A rubber flap hangs behind a stone saw's blade guard to catch spray, and this piece presses it to the guard. The flap is 4 mm thick and 146 mm wide; its two holes are 50 mm apart, 15 mm below its top edge and 17 mm above the guard's lower edge. They sit toward one side of the flap: one is 15 mm from the nearer side edge, the other 81 mm from the far one. Behind each hole the guard has an M6 thread, and the screws' heads are 10.5 mm across. The flap trails on a turning stone, which may pull it with 50 N. Wet slurry hits the piece all day, and a worn flap must be easy to change. Forty a year are enough.

Screw heads alone could in time tear through the rubber, so a small flat bar spreads their grip. Laser-cut S235, 78 × 24 × 3 mm, needs no other work than tumbling and powder coating.

The 24 mm height reaches 12 mm above and below the holes, so the strip stays on the flap's top margin and off the guard's lower edge. Lengthwise, 14 mm of strip lies beyond each hole's centre, which ends it 1 mm short of the flap's nearer side edge.

About 1,800 mm² of rubber is squeezed. At 0.3 MPa and a friction of 0.3 that holds a straight pull of 160 N. But the flap's middle lies 33 mm to the side of the strip's, so 50 N there also twists the grip with 1,650 N·mm. Against twist it holds about 160 N × 20 mm = 3,200 N·mm. Pull and twist together take at most 0.31 + 0.52 = 0.83 of the grip, so the flap stays put before the screws bear on the rubber at all.

The 6.6 mm holes clear M6 screws with a little play. Corners are rounded to 3 mm to spare the coating and the hands that change the flap.

The model, in CadQuery:

```python
"""Flap strip."""

import cadquery as cq

CLEAR = {4: 4.5, 5: 5.5, 6: 6.6, 8: 9, 10: 11, 12: 13.5, 16: 17.5, 20: 22}  # ISO 273 medium


def grid(xs, ys):
    return [(x, y) for x in xs for y in ys]


def both(value):
    return (-value, value)


GUARD_T = 3
FLAP_SCREWS = grid(both(25), (0,))

strip = (
    cq.Workplane("XY")
    .rect(2 * 39, 2 * 12)
    .extrude(-GUARD_T)
    .edges("|Z")
    .fillet(3)
)

# Holes right through, along z.
strip = strip.cut(
    cq.Workplane("XY")
    .pushPoints(FLAP_SCREWS)
    .circle(CLEAR[6] / 2)
    .extrude(-GUARD_T)
)

result = strip
```
